Requirements for the sliding seal on the plunger of a hand water pump:
- Runs in a bored iron barrel, 76.2 mm, over an 85 mm stroke.
- Seals on the up stroke against 0.75 bar, with the water above it. On the down stroke it should slide easily.
- Clamped flat between a flange 70 mm across below and a ring 60 mm across and 12 mm high above. The gap between them is 3.4 mm when tight.
- Goes over a threaded neck of 48 mm diameter.
- The plunger rocks by 2.6° either way, and this piece alone must take that up.
- Goes into the bore from above, through a short flare.
- Water with some silt; it may dry out between uses.
- It is a wearing part: 4,000 a year for new pumps, and spares on top.

A cup with its lip upwards seals harder as the load grows, because the water above presses the lip on the bore. On the down stroke that pressure goes and the drag falls. Leather does this, takes up the rocking, and swells tight again once it is soaked.

I draw it from 4 mm hide, soaked and pressed over a punch, then dried and trimmed. The 4 mm is squeezed to 3.4 mm in the clamp. The hole is 47 mm, so it grips the 48 mm neck and centres itself.

The lip is 77.6 mm across, 0.7 mm a side larger than the bore, so it touches before there is any pressure. The heel is 75.2 mm across, taken to the sharp corner before it is rounded. The wall leaves the bend about 8.5 mm up at 76.2 mm, the size of the bore, so only the bend below that is clear. When the plunger rocks, the top of the bend rubs on one side, and the hide gives there. A 9 mm outside radius at the heel keeps the hide from cracking as it is drawn. The cup is 20 mm high, which leaves a free lip above the clamping ring.

The part in CadQuery (millimetres):

```python
"""Cup."""

import cadquery as cq

LEATHER = 4
CUP_H, CUP_HOLE, CUP_BEND = 20, 47, 9
CUP_HEEL_R, CUP_LIP_R = 37.6, 38.8  # 3 inch cup, whose lip presses on the bore
CUP_OUTSIDE = [(CUP_HEEL_R, 0, CUP_BEND), (CUP_LIP_R, CUP_H)]
CUP_INSIDE = [(CUP_LIP_R - LEATHER, CUP_H), (CUP_HEEL_R - LEATHER + 0.25, LEATHER, CUP_BEND - LEATHER)]


def outline(corners):
    """A sketch through corners (u, v) or (u, v, fillet radius)."""
    points = [c[:2] for c in corners]
    sketch = cq.Sketch().polygon(points + points[:1])
    for u, v, radius in (c for c in corners if len(c) == 3):
        sketch = sketch.reset().vertices(cq.selectors.NearestToPointSelector((u, v, 0))).fillet(radius)
    return sketch.reset()


def turned(corners):
    """The outline revolved about z."""
    return cq.Workplane("XZ").placeSketch(outline(corners)).revolve(360, (0, 0, 0), (0, 1, 0))


cup = turned([(CUP_HOLE / 2, 0), *CUP_OUTSIDE, *CUP_INSIDE, (CUP_HOLE / 2, LEATHER, LEATHER - 0.1)])

result = cup
```
